Before each drive, a Mars rover parks its arm by hooking the turret into a channel on the body. Design the hook.

It screws into an M5 thread, 11 mm deep, in a 10 mm boss of the aluminium turret frame. Heights count from that boss. The channel's two flanges lie between 14 and 20 mm and leave a mouth 14 mm wide. Behind them the channel is 32 mm wide inside, and its roof is at 36 mm. The arm slides the hook in along the channel from its open end. It cannot aim better than a few millimetres, so leave play on every side.

Driving shocks of 5 g on the 3 kg at the arm's end load the hook with about 150 N in any direction. The hook must end up square to the channel when tight, and stay tight. Two a year, in dust and cold.

A T slides into a flanged channel and cannot fall out of its mouth. Its crossbar is 26 mm long, which leaves 3 mm at each end, and its 8 mm stem has 3 mm on each side in the mouth. The bar lies from 24 to 32 mm, with 4 mm free above and below.

A side load of 150 N at mid-bar bends the stem where it leaves the collar: 150 x 25 / 50.3 mm³ = 75 MPa. Titanium grade 2, with a yield near 275, carries that lightly.

A 10 mm collar seats on the boss and takes most of the bending off the M5 stud, which is 10 mm long including a relief under the collar. The collar is faced at assembly until the bar tightens square. Locking compound in the thread keeps it there: a quarter turn loose, the 12 mm bar would pass the 14 mm mouth.

Everything is turned from one bar. The head starts as a 26 mm disc and is milled to 12 mm, which leaves rounded ends. These help it find the channel sideways, with a lead of 1.5 mm on each side. The chamfers run round the ends only, and the milled edges that enter first are square, so in height the hook relies on its 4 mm of play.

The part in FreeCAD (millimetres):

```python
"""Parking tee. Its crossbar, 9 beyond the stem each way, enters a flanged channel on the rover before each drive. The collar is faced at assembly until the bar tightens square."""

import FreeCAD as App
import Part
from FreeCAD import Vector

PITCH = {1.6: 0.35, 2: 0.4, 3: 0.5, 4: 0.7, 5: 0.8, 6: 1, 8: 1.25}
TEE_NECK = 24
TEE_H = 32
TEE_L = 26
TEE_W = 12


class Stud:
    def __init__(self, size, length, core, collar, stem):
        self.size = size
        self.length = length
        self.core = core
        self.collar = collar
        self.stem = stem


TEE = Stud(5, 10, 3.7, 10, 8)
STUD_RELIEF = 2
STUD_COLLAR_H = 3


def half_section(*corners):
    """Half of a turned section from its corners: (diameter, z), or (diameter, z, chamfer)."""
    points = []
    for before, (d, z, *edge), after in zip(corners[-1:] + corners[:-1], corners, corners[1:] + corners[:1]):
        here = Vector(d / 2, 0, z)
        if edge:
            for p in (before, after):
                points.append(here + (Vector(p[0] / 2, 0, p[1]) - here).normalize() * edge[0])
        else:
            points.append(here)
    return Part.Face(Part.makePolygon(points + points[:1]))


def stud(s, *head):
    """The thread with its relief, a collar, and the stem up to the head's corners."""
    half = half_section((0, -s.length), (s.size, -s.length, 0.75 * PITCH[s.size]), (s.size, -STUD_RELIEF), (s.core, -STUD_RELIEF), (s.core, 0), (s.collar, 0), (s.collar, STUD_COLLAR_H),
                        (s.stem, STUD_COLLAR_H), *head)
    return half.revolve(Vector(0, 0, 0), Vector(0, 0, 1), 360)


def flats(shape, across, low, high):
    for x in (across / 2, -across / 2 - TEE_L):
        shape = shape.cut(Part.makeBox(TEE_L, TEE_L, high - low, Vector(x, -TEE_L / 2, low)))
    return shape


tee = stud(TEE, (TEE.stem, TEE_NECK), (TEE_L, TEE_NECK, 1), (TEE_L, TEE_H, 2), (0, TEE_H))
tee = flats(tee, TEE_W, TEE_NECK, TEE_H)

result = tee.removeSplitter()
Part.show(result)
```
